- Nose cone over a drone's two-blade wooden propeller, turning at up to 7,000 rpm.
- Datum: rear face of the backplate, in mm forward along the shaft.
- Backplate: 74.8 across, 4 thick, its front edge chamfered 1.2, with two tapped M3 holes opposite each other on a 58 circle, at 45 degrees to the blades.
- Propeller hub: 36 across, from 4 to 22. Washer and screw heads reach 28.
- The blades leave the hub between 4 and 22. Where they pass the cone they are under 20 wide.
- The motor's cooling air comes forward through holes in the backplate and must get out past the blades.
- The body's nose ends 5 behind the datum.
- It comes off whenever the propeller is changed. 40 a year.

A light plastic bears the speed. At 40 mm radius and 7,000 rpm the hoop stress in a whole ring is only about 1 MPa. But the blades' notches cut the ring, and beside them the lowest 23 mm of wall hangs from the ring above. Taken as a flat strip 2 mm thick, it is flung outward with 0.04 MPa and bends with about 16 MPa across the print's layers. Printed ASA bears roughly 25 MPa that way, and the wall's curve helps. So the cone is printed in ASA, standing on its rim, and painted.

It is 80 mm across at the rim and 77 long. The wall starts at 1.8 mm and thickens toward the tip. The rim reaches back over the backplate's edge, which hides the plate. The screws locate the cone, so the plate's edge must stay clear of it. The gap is 0.8 mm at the rim, but the wall leans in, and a plain one would leave only 0.1 mm where the plate's chamfer begins. That is less than the screws' play of 0.2 mm and the error of a print. So the rim is bored out to 75.8 mm across, 3.3 deep, which leaves at least 0.5 mm. The bore thins the wall to 1.3 mm at its inner end, but only 3.3 mm of wall hangs from there, and bends it with less than 1 MPa.

Two notches, 27 mm wide and 23 deep, pass the blades. They are wider than the blades on purpose, because the cooling air leaves there.

The screws can't sit on a sloping face. Each has a pocket, open to the outside, with a flat seat at 14 mm. Below the seat a solid foot stands on the backplate, so tightening doesn't squeeze the thin wall. Being opposite each other, the two keep the cone balanced.

The model, in build123d:

```python
"""Spinner."""

import math
from build123d import *

PROPELLER_T = 18
BACKPLATE_T = 4
SPINNER = [(40, 0), (34.5, 20), (26, 40), (15, 60), (6, 73), (0, 77)]  # radius, length
SPINNER_WALL, SPINNER_BOLTS, SPINNER_SEAT = 1.8, 58, 14
RIM_BORE = (75.8, 3.3)  # diameter, depth; clears the backplate's edge by 0.5
BASE = (Align.CENTER, Align.CENTER, Align.MIN)


def closed(edge, *corners):
    """The edge, closed by straight lines from its end through the corners to its start."""
    points = [edge @ 1, *corners, edge @ 0]
    return Wire([edge, *(Edge.make_line(a, b) for a, b in zip(points, points[1:]))])


def square(diameter):
    """Four places on a bolt circle, at 45 degrees to the axes."""
    reach = diameter / math.sqrt(8)
    return [Pos(a * reach, b * reach) for a in (1, -1) for b in (1, -1)]


SPINNER_SCREWS = square(SPINNER_BOLTS)[::3]


def cone(rows):
    return Solid.revolve(Face(closed(Edge.make_spline([(r, 0, z) for r, z in rows], [(-0.23, 0, 1), (-1, 0, 0)]), (0, 0, 0))), 360, Axis.Z)


def spinner_pockets(wide, floor):
    """Round each screw, and open toward the outside."""
    return [Solid.extrude((p * Rot(0, 0, turn) * Pos(6, 0, floor) * SlotCenterToCenter(12, wide)).face(), (0, 0, 60)) for p, turn in zip(SPINNER_SCREWS, (45, 225))]


room = cone([*((r - SPINNER_WALL * (1 + z / 100), z) for r, z in SPINNER[:4]), (0, SPINNER[-1][1] - 4 * SPINNER_WALL)]) - spinner_pockets(10, BACKPLATE_T)
pockets = spinner_pockets(6.2, SPINNER_SEAT)
with BuildPart() as spinner:
    add(cone(SPINNER))
    add([room, *pockets], mode=Mode.SUBTRACT)
    Cylinder(RIM_BORE[0] / 2, RIM_BORE[1], align=BASE, mode=Mode.SUBTRACT)
    with BuildSketch(Plane.XZ):  # the blades pass here
        with Locations((0, 2)):
            RectangleRounded(27, 2 * (BACKPLATE_T + PROPELLER_T - 1), 7)
    extrude(amount=50, both=True, mode=Mode.SUBTRACT)
    with Locations(*SPINNER_SCREWS):
        Cylinder(1.7, 60, align=BASE, mode=Mode.SUBTRACT)

result = spinner.part
```
